When the drive of an overhead robot track is dead, its sliding beam is towed out by an eye at the nose. This part carries the eye's block ahead of the beam.

Datum: underside of the beam's floor plate, at the middle of its front edge. The floor is 20 mm thick.

- The eye's block is 90 mm wide and 40 mm thick. Its back face stands 200 mm ahead of the datum, and its top is level with it.
- The pull runs straight ahead, 80 mm below the datum, up to the eye's rating of 17.7 kN.
- A thick mounting plate lies against the same underside and starts 80 mm behind the front edge.
- Twelve a year, painted with the beam.

The pull passes well below the beam, so this piece is loaded mostly in bending. I use a flat S355 plate under the floor, 90 mm wide like the eye's block, so that the block can be welded across its full width.

At 20 mm thick its middle lies 10 mm below the datum, which leaves a lever of 70 mm. 17.7 kN × 70 mm = 1.24 kN m, and on 90 × 20 mm that is 206 MPa. The straight pull adds 10 MPa. A 15 mm plate would see about 380 MPa and yield.

The plate is 260 mm long. 200 mm reaches out to the block and 60 mm laps under the floor for the weld. The lap ends 20 mm short of the mounting plate, which leaves room for a weld bead behind it.

It is a plain rectangle, laser-cut and tumbled before welding.

The model, in CadQuery:

```python
"""Nose tongue. x runs ahead and z up; the brief's datum lies at x = 470, y = 0, z = 40."""

import cadquery as cq

PLATE = 20
BEAM_LOW = 40
TONGUE_X = (410, 670)
TONGUE_WIDTH = 90

result = (
    cq.Workplane("XY", origin=(TONGUE_X[0], 0, BEAM_LOW - PLATE))
    .box(TONGUE_X[1] - TONGUE_X[0], TONGUE_WIDTH, PLATE, centered=(False, True, False))
)
```
